The front half of a dry scroll pump's housing closes the chamber and carries one fixed spiral. Sizes are in millimetres from the orbiting plate's mid-plane, z forwards, and the shaft axis.

- Orbiting scroll: plate face at z 5, spiral 3.82 thick at 18 pitch, tip at z 34.7, throw 5.
- Rear housing: joint at z 29; M6 threads every 60° from 0° and two 6 mm dowels at 50° and 270°, all at radius 135. Its chamber has radius 123, with lobes out to radius 135.5 at 90°, 210° and 330°. O-rings in grooves in its face run round the chamber with its lobes and round the flush hole; they need a plain face opposite.
- Shaft, 20 diameter: needle bearing 26 × 12, sealed on the chamber side by a 30 × 7 lip seal and outside by a 26 × 4 grease seal.
- Fan cover and air guide: four M5 screws at radius 115.5, seated at z 60. A fan draws air inward beneath the guide.
- Flush air crosses the joint at radius 137, 26°, and enters a pocket at radius 65.
- Full vacuum inside, about 80 °C.
- It must come off easily for service. Yearly need: 1,500.

Thin fins outside and an accurate spiral inside suit A356 cast in a gravity die, heat-treated to T6 and milled. Hard-anodising then protects the inner faces.

The floor is at z 35 and the fixed wrap ends at z 5.3, 0.3 mm from the orbiting plate. A 2.1 mm groove in its tip takes a sliding seal with soft backing. The wrap is 3.82 mm thick, like its partner, which leaves 0.18 mm at each flank before coating.

The floor is 8 mm thick and carries 34 radial fins, 16.5 mm high. They taper from 4.5 mm with 2° of draft so the casting leaves the die. Every third fin runs in to the hub, except where the flush rib takes its place.

The lip seal's bore opens to the chamber and the needle bearing's to the front, so each is pressed in from its own side. Three M6 jacking threads at the rim push the housing halves apart for service.

The part in CadQuery (millimetres):

```python
"""Front scroll."""

import math
import cadquery as cq

DRAFT = 2
LEAD_ANGLE = 30
PITCH, THROW, FIXED_R = 18, 5, 36
FLANK_GAP = 0.18  # anodising takes 0.03 of it; profiles, dowels, throw and bearing play take 0.13 at worst
WRAP_T = PITCH / 2 - THROW - FLANK_GAP
TIP_ANGLE = -110  # where the fixed wrap begins
FIXED_END = 1620
FLOOR, BACK, FIN_END, SEAM = 35, 43, 60, 29
PLATE_T = 10
TIP_GAP = 0.3
TIP = PLATE_T / 2 + TIP_GAP
SEAL_T = 2
GROOVE_W = 2.1
FOAM_ROOM = 1.5
SEAL_BED = SEAL_T + FOAM_ROOM
FIXED_SEAL = (FIXED_R, 2, FIXED_END - 1)
RIM_R = 144
RIM_SCREW_R = 135
RIM_FACE = 46
LIP_TOP = 52
RIM_BAND = 7
ROOM_R = 123
FIN_STEP = 10
FIN_FROM = 70
FRONT_FIN_R = 126
FRONT_FIN_T = 4.5
FRONT_HUB_R = 24
FLUSH_ANGLE = 26
FLUSH_R = 137
FLUSH_PORT_R = 65
FLUSH_BOSS = [(100, 50), (146, 50), (133, 77), (100, 77)]
FLUSH_BOSS_TOP = 55
FRONT_SEAL_D = 30
FRONT_SEAL_Z = 42.5
FRONT_CUP_D = 26
CUP_PRESS = 0.04
COVER_R = 115.5
Z = cq.Vector(0, 0, 1)


def polar(r, angle, z=0):
    a = math.radians(angle)
    return cq.Vector(r * math.cos(a), r * math.sin(a), z)


def ring_of(r, angles):
    return [polar(r, a) for a in angles]


def lean(height, angle=DRAFT):
    return height * math.tan(math.radians(angle))


RIM_ANGLES, DOWEL_ANGLES, JACK_ANGLES, COVER_ANGLES = range(0, 360, 60), (50, 270), (10, 130, 250), range(0, 360, 90)
FLUSH_OUT, FLUSH_SEAM = polar(1, FLUSH_ANGLE), polar(FLUSH_R, FLUSH_ANGLE, SEAM)
PLUG_R, PLUG_Z = 151.5, 46


def level(z):
    return cq.Workplane("XY", origin=(0, 0, z))


def bosses(r, z0, z1, points):
    """Round drafted bosses from z0 to z1."""
    return level(z0).pushPoints(points).circle(r).extrude(z1 - z0, taper=DRAFT)


def bore(at, way, d, depth):
    return cq.Workplane(cq.Plane(origin=at, normal=way)).circle(d / 2).extrude(depth)


def on_spiral(r, angle):
    half = math.floor(angle / 180)
    return polar(half % 2 * PITCH / 2, TIP_ANGLE) + polar(r + half * PITCH / 2, TIP_ANGLE - angle)


def spiral(z, r, start, end, width):
    """A band with round ends along the wrap."""
    inner, outer = r - width / 2, r + width / 2
    stops = [start, *range(180 * (start // 180 + 1), end, 180), end]
    first = on_spiral(inner, start)
    band = level(z).moveTo(first.x, first.y)
    for p, q in zip(stops, stops[1:]):
        band = band.threePointArc(on_spiral(inner, (p + q) / 2), on_spiral(inner, q))
    band = band.tangentArcPoint(on_spiral(outer, end), relative=False)
    stops.reverse()
    for p, q in zip(stops, stops[1:]):
        band = band.threePointArc(on_spiral(outer, (p + q) / 2), on_spiral(outer, q))
    return band.tangentArcPoint(first, relative=False).close()


def fin(start, end_r, t, corner, z0, z1):
    """A radial cooling fin along +x."""
    return (
        level(z0)
        .center((start + end_r) / 2, 0)
        .rect(end_r - start, t)
        .extrude(z1 - z0, taper=DRAFT)
        .faces(">Z")
        .edges(">X")
        .fillet(corner)
        .edges()
        .filter(lambda e: e.Center().z > z0 + 1 and (abs(e.Center().y) > 1 or e.Center().x < FIN_FROM + t))
        .fillet(0.28 * t)
    )


def fins(hub_r, end_r, t, corner, z0, z1, without):
    """Radial cooling fins; every third runs in to the hub."""
    shapes = [fin(start, end_r, t, corner, z0, z1).val() for start in (hub_r - t, FIN_FROM)]
    return cq.Workplane().newObject(
        [shapes[a % 30 > 0].rotate(cq.Vector(0, 0, 0), Z, a) for a in range(0, 360, FIN_STEP) if a not in without]
    )


def front_blank():
    """The front scroll's cast outside."""
    profile = [
        (0, SEAM), (RIM_R, SEAM), (RIM_R, SEAM + RIM_BAND), (RIM_R - 1, LIP_TOP), (RIM_R - 4, LIP_TOP), (RIM_R - 4.5, RIM_FACE),
        (ROOM_R - 3, RIM_FACE), (ROOM_R - 14, BACK), (0, BACK),
    ]
    plate = (
        cq.Workplane("XZ")
        .polyline(profile)
        .close()
        .revolve(360, (0, 0, 0), (0, 1, 0))
        .edges(">Z")
        .fillet(1.2)
    )
    flush_boss = (
        level(SEAM)
        .placeSketch(cq.Sketch().polygon(FLUSH_BOSS + FLUSH_BOSS[:1]).vertices().fillet(9))
        .extrude(FLUSH_BOSS_TOP - SEAM, taper=DRAFT)
    )
    flush_rib = (
        level(BACK)
        .placeSketch(cq.Sketch().rect(76, 22).vertices().fillet(3))
        .extrude(FIN_END - 2 - BACK, taper=DRAFT)
        .translate((91, 0, 0))
        .rotate((0, 0, 0), (0, 0, 1), FLUSH_ANGLE)
    )
    return (
        plate
        .union(bosses(FRONT_HUB_R, BACK, FIN_END, [(0, 0)]))
        .union(bosses(6, BACK, FIN_END, ring_of(COVER_R, COVER_ANGLES)))
        .union(bosses(6, BACK, LIP_TOP, ring_of(RIM_SCREW_R, JACK_ANGLES)))
        .union(bosses(5.5, BACK, LIP_TOP - 2, ring_of(RIM_SCREW_R, (90, 270))))
        .union(flush_boss)
        .union(flush_rib)
        .union(fins(FRONT_HUB_R, FRONT_FIN_R, FRONT_FIN_T, 7, BACK, FIN_END - 0.5, without=(20, 30)))
    )


def shaft_bore():
    """Shaft seal seat and needle bearing seat, each with a cone at its mouth."""
    seal_r, cup_r = FRONT_SEAL_D / 2, (FRONT_CUP_D - CUP_PRESS) / 2
    width = 0.6
    depth = width / lean(1, LEAD_ANGLE)
    return (
        cq.Workplane("XZ")
        .polyline([
            (0, FLOOR), (seal_r + width, FLOOR), (seal_r, FLOOR + depth), (seal_r, FRONT_SEAL_Z),
            (cup_r, FRONT_SEAL_Z), (cup_r, FIN_END - depth), (cup_r + width, FIN_END), (0, FIN_END),
        ])
        .close()
        .revolve(360, (0, 0, 0), (0, 1, 0))
    )


def flush_ways():
    """From the seam along the boss, in along the rib behind its plug, and through the floor into a closed pocket"""
    mouth, inward = polar(PLUG_R, FLUSH_ANGLE, PLUG_Z), FLUSH_OUT * -1
    return (
        cq.Workplane()
        .add(bore(FLUSH_SEAM, Z, 6, PLUG_Z - SEAM - 2))  # flush link
        .add(bore(polar(FLUSH_PORT_R, FLUSH_ANGLE, FLOOR), Z, 3, PLUG_Z - FLOOR - 2))  # flush port
        .add(bore(mouth + FLUSH_OUT * 3, inward, 12, 3))  # plug seat
        .add(bore(mouth, inward, 8.5, PLUG_R - FLUSH_PORT_R + 3))  # flush passage
        .add(bore(mouth, inward, 10, 9.5))  # plug thread
        .add(bore(mouth, inward, 9, 11.5))  # plug tapping drill
    )


body = (
    front_blank()
    .cut(level(SEAM).circle(ROOM_R).extrude(FLOOR - SEAM))
    .union(spiral(TIP, FIXED_R, 0, FIXED_END, WRAP_T).extrude(FLOOR - TIP))
    .cut(spiral(TIP, *FIXED_SEAL, GROOVE_W).extrude(PLATE_T / 2 + SEAL_BED - TIP))
    .cut(shaft_bore())
)

# rim screws and their seats
body = (
    body.copyWorkplane(level(LIP_TOP))
    .pushPoints(ring_of(RIM_SCREW_R, RIM_ANGLES))
    .cboreHole(6.6, 11, LIP_TOP - RIM_FACE + 0.5)
)

# jacking holes
body = body.copyWorkplane(level(LIP_TOP)).pushPoints(ring_of(RIM_SCREW_R, JACK_ANGLES)).hole(6)

# cover screws
body = (
    body.copyWorkplane(level(FIN_END))
    .pushPoints(ring_of(COVER_R, COVER_ANGLES))
    .cboreHole(4.2, 5, 10, 11.6)
)

# dowels, reamed from the seam
dowels = ring_of(RIM_SCREW_R, DOWEL_ANGLES)
body = (
    body.cut(level(SEAM).pushPoints(dowels).circle(6.02 / 2).extrude(8))
    .cut(level(SEAM).pushPoints(dowels).circle(5.8 / 2).extrude(9))
)

result = body.cut(flush_ways())
```
